At one end of a clear robot box, a wall must let a USB Micro-B plug and a motor's leads in while the lid stays shut. Heights are from the floor's top face, sideways positions from the box's centreline. Floor and lid are 55 mm apart and 3 mm thick, each with a slot 45.3 x 3.3 mm on the centreline. The side walls are 3 mm thick, 70 mm apart inside, with slots 15.3 mm high centred 18.5 mm up. The USB socket is centred 11.5 mm to the front and 22.9 mm up, on a board that ends 12.8 mm inside the wall. The plug's grip measures up to 10.6 x 8.5 mm. Two 1.6 mm leads enter low down near the front corner, below the board. The yearly need is 500.

The socket sits well inside the box, so a hole for the plug's metal tip would not do: the whole grip has to pass through. The window is 14 x 11 mm, which leaves 1.7 mm at each side and 1.25 mm above and below for a plug held a little off line. Its corners are rounded to 1.5 mm, since sharp inside corners start cracks in acrylic.

The wall is clear 3 mm acrylic, cut on the laser. Its body is 69.7 mm wide and fits between the side walls with 0.3 mm of play. Tabs 45 mm wide enter floor and lid, and side tabs 15 mm high reach through the side walls to a width of 76 mm. Held on all four edges, it needs no screws of its own.

The leads enter by a 13 mm round port, 26 mm to the front and 9.5 mm up. More than 4 mm of sheet remains between port and window.

The model, in CadQuery:

```python
"""USB wall. Zero is the middle of its inside face, 27.5 mm above the floor's top face; x points to the back of the box, y up and z outward.
HOLDER_Z, SHELF_Z and CONTROLLER_Z count from the floor's underside."""

import cadquery as cq

SHEET = 3  # thickness of every acrylic piece
PLAY = 0.3  # of whatever goes into a laser-cut slot or hole
THIN_PAD = (46, 14, 1)
WALL_H = 55
LONG_Y = 36.5
END_TAB_L = 45
SIDE_TAB_H, SIDE_TAB_Z = 15, 18.5
PORT_D, PORT_Y, PORT_Z = 13, -26, 9.5  # cable port of each end wall
HOLDER_H = 16
HOLDER_Z = SHEET + THIN_PAD[2]
PCB = 1.6
USB_Y, USB_WINDOW = -9, (14, 11)  # passes the 10.6 x 8.5 grip of a USB Micro-B plug
STACK_Y = -2.5
SHELF_Z = HOLDER_Z + HOLDER_H
CONTROLLER_Z = SHELF_Z + SHEET


def make_end_wall():
    width = 2 * LONG_Y - SHEET - PLAY
    port = cq.Workplane("XY").center(PORT_Y, PORT_Z - WALL_H / 2).circle(PORT_D / 2).extrude(SHEET)
    return (
        cq.Workplane("XY")
        .rect(width, WALL_H)
        .extrude(SHEET)
        .union(cq.Workplane("XY").rect(END_TAB_L, WALL_H + 2 * SHEET).extrude(SHEET))
        .union(
            cq.Workplane("XY")
            .center(0, SIDE_TAB_Z - WALL_H / 2)
            .rect(2 * LONG_Y + SHEET, SIDE_TAB_H)
            .extrude(SHEET)
        )
        .cut(port)
    )


window = (
    cq.Workplane("XY")
    .center(STACK_Y + USB_Y, CONTROLLER_Z + PCB + 1.3 - SHEET - WALL_H / 2)
    .rect(*USB_WINDOW)
    .extrude(SHEET)
    .edges("|Z")
    .fillet(1.5)
)

result = make_end_wall().cut(window)
```
